Please design the push handle for a four-wheel cart of about 225 kg.

Take z from the floor, y from the centreline, and x = 0 at the fixing bolts, positive to the rear.

- The chassis sides' inner faces are at y = ±251. Each has two square holes for M8 carriage bolts, at z = 215 and 405.
- The chassis has a bottom flange whose top is at z = 169, and a deck at z = 450. The deck is notched at each rear corner from x = −19 to its edge at x = 22, and from y = ±215 outwards.
- A hot cylinder of 205 mm radius stands on the deck, its axis at x = −185, y = 0.
- A hose hook is welded to each side between z = 650 and 780, and a 160 mm wand holder higher up on one side.

The hands should be 900 to 1,050 mm up and at least 200 mm behind the deck. Allow 500 N of push. It lives outdoors. Quantity: 2,000 a year.

One S235 tube, 33.7 × 2.6 mm, makes both legs and the grip, so nothing is welded at the loaded corners. It is bent, drilled and powder-coated with its hooks.

The legs stand against the inner faces of the chassis sides, at y = ±234, and pass through the deck's notches. They rise straight to a knee at z = 823, which leaves the hooks a straight stretch, then lean back at 30° above the horizontal. That puts the grip's axis 984 mm up and 257 mm behind the deck, clear of the hot cylinder.

All four bends have a 76 mm radius, 2.25 times the diameter. About 200 mm of each sloping part stays straight, enough for the wand holder.

A 500 N push acts 579 mm above the upper bolts: 145 N·m a leg over 1,835 mm³ is 79 MPa, a third of the yield. The 9 mm bolt holes run crosswise, so they lie at the neutral axis of that bending.

The model, in CadQuery:

```python
"""Handle. Here x starts at the chassis's front edge, so the fixing bolts are at x = 894; y and z are as in the brief."""

from math import cos, radians, sin
import cadquery as cq

PLATE = 3
HALF = 254
WALL_Y = HALF - PLATE
TUBE_D, TUBE_WALL, TUBE_R, LEAN, SLANT, LEG_HOLE = 33.7, 2.6, 76, 30, 322, 9
LEG_X, LEG_Y, LEG_FOOT, KNEE, LEG_BOLTS = 894, WALL_Y - TUBE_D / 2, 185, 823, (215, 405)


def handle_path():
    top = (LEG_X + SLANT * cos(radians(LEAN)), KNEE + SLANT * sin(radians(LEAN)))
    leg = [(LEG_X, LEG_FOOT), (LEG_X, KNEE), top]
    points = [cq.Vector(x, -LEG_Y, z) for x, z in leg] + [cq.Vector(x, LEG_Y, z) for x, z in leg[::-1]]
    return cq.Wire.makePolygon(points).fillet(TUBE_R)


handle = (
    cq.Workplane("XY", origin=(LEG_X, -LEG_Y, LEG_FOOT))
    .circle(TUBE_D / 2)
    .circle(TUBE_D / 2 - TUBE_WALL)
    .sweep(handle_path())
)

bolt_holes = (
    cq.Workplane("XZ")
    .pushPoints([(LEG_X, z) for z in LEG_BOLTS])
    .circle(LEG_HOLE / 2)
    .extrude(HALF, both=True)
)

result = handle.cut(bolt_holes)
```
